In the height slide of a welding carriage, a steel screw M8 × 1.25 raises and lowers a saddle that carries the torch. The saddle is aluminium, 36 mm high, with a 12 mm bore on the screw's axis that is open at its lower face. Two rods guide it and take all tilting, so the nut bears only the weight, about 50 N, and the screw is turned slowly by hand. The part wanted here joins saddle and screw. It must not turn or creep in the saddle, and it sees dust and little grease. One goes into each of 300 carriages a year.

A thread cut straight into the aluminium saddle would wear and gall on the steel screw, so the thread gets its own nut of brass C360.

It is a plain bush. Its outside is 12.03 mm in diameter, 0.03 more than the bore, so it is pressed in and needs no flange or pin. The wall outside the M8 thread is 2 mm.

A length of 20 mm gives 16 turns of thread. Together they have about 250 mm² of flank, so 50 N presses on them with 0.2 MPa, and wear will be slow even with little grease. The other 16 mm of the saddle can be bored wider than the screw.

The nut is turned and tapped in one set-up, so that the thread runs true to the outside. Otherwise the screw would push the saddle against its rods.

The model, in build123d:

```python
"""Lead nut."""

from math import radians, tan
from build123d import *

EDGE = 0.4  # lead-in on shaft ends and bores
SLIDE_L = 86
LEAD_STEPS = [(5.97, 7), (8, SLIDE_L - 0.2), (5.97, 21.6)]
LEAD_NUT_STEPS = [(12.03, 20)]


def hole_tools(boring):
    """The room that each tool leaves in a hole."""
    plane = Plane(boring.at, z_dir=boring.along)
    widest = max(boring.cuts, key=lambda cut: cut.d * (cut.kind != "groove"))
    for kind, d, depth in boring.cuts:
        if kind == "sink":
            yield Solid.make_cone(d / 2, 0.5, d / 2 - 0.5, plane)
        elif kind == "groove":
            yield Solid.make_cylinder(d / 2, clip_width(d) + 0.1, plane.offset(depth - clip_width(d) - 0.1))
        else:
            yield Solid.make_cylinder(d / 2, depth, plane)
        if kind == "drill" and not boring.through:
            yield Solid.make_cone(d / 2, 0, d / 2 / tan(radians(boring.point / 2)), plane.offset(depth))
    if widest.kind in ("ream", "bore") and widest.d >= 6:
        yield Solid.make_cone(widest.d / 2 + EDGE, widest.d / 2, EDGE, plane)


def drill(borings):
    for boring in borings:
        first, *rest = hole_tools(boring)
        add(first.fuse(*rest) if rest else first, mode=Mode.SUBTRACT)


def clip_width(d):
    return 1.2 if d > 23.5 else 1


def length(steps, count=None):
    return sum(step[1] for step in steps[:count])


def outline(points):
    return Face(Wire.make_polygon([Vector(*p) for p in points]))


def step_line(steps, inside=False):
    """(radius, z) along a row of diameters, with a lead-in on every outer corner but a low shoulder's."""
    points, z, way = [], 0, -1 if inside else 1
    for k, (d, long) in enumerate(steps):
        r, edge = d / 2, min(EDGE, long / 3)
        first, last = k == 0, k == len(steps) - 1
        rises = lambda other: way * (d - steps[other][0]) > 3.2
        points += [(r - way * edge, z), (r, z + edge)] if first or rises(k - 1) else [(r, z)]
        z += long
        points += [(r, z - edge), (r - way * edge, z)] if (last and not inside) or (not last and rises(k + 1)) else [(r, z)]
    return points


def turned(steps, bore=(), top=False):
    """A stepped round along z. bore: its steps from z = 0, or from the top."""
    line = step_line(steps)
    revolve(Plane.XZ * outline([(0, 0), *line, (0, length(steps))]), Axis.Z)
    if bore:
        room = [(0, 0), *step_line(bore, inside=True), (0, length(bore))]
        if length(bore) >= length(steps):
            r = bore[-1][0] / 2
            room[-2:-1] = [(r, length(bore) - EDGE), (r + EDGE, length(bore))]
        revolve(Plane.XZ * outline([(r, length(steps) - z if top else z) for r, z in room]), Axis.Z, mode=Mode.SUBTRACT)


steps = LEAD_NUT_STEPS
bore = [(LEAD_STEPS[1][0], length(LEAD_NUT_STEPS))]
holes = ()

with BuildPart() as piece:
    turned(steps, bore)
    drill(holes)

result = piece.part
```
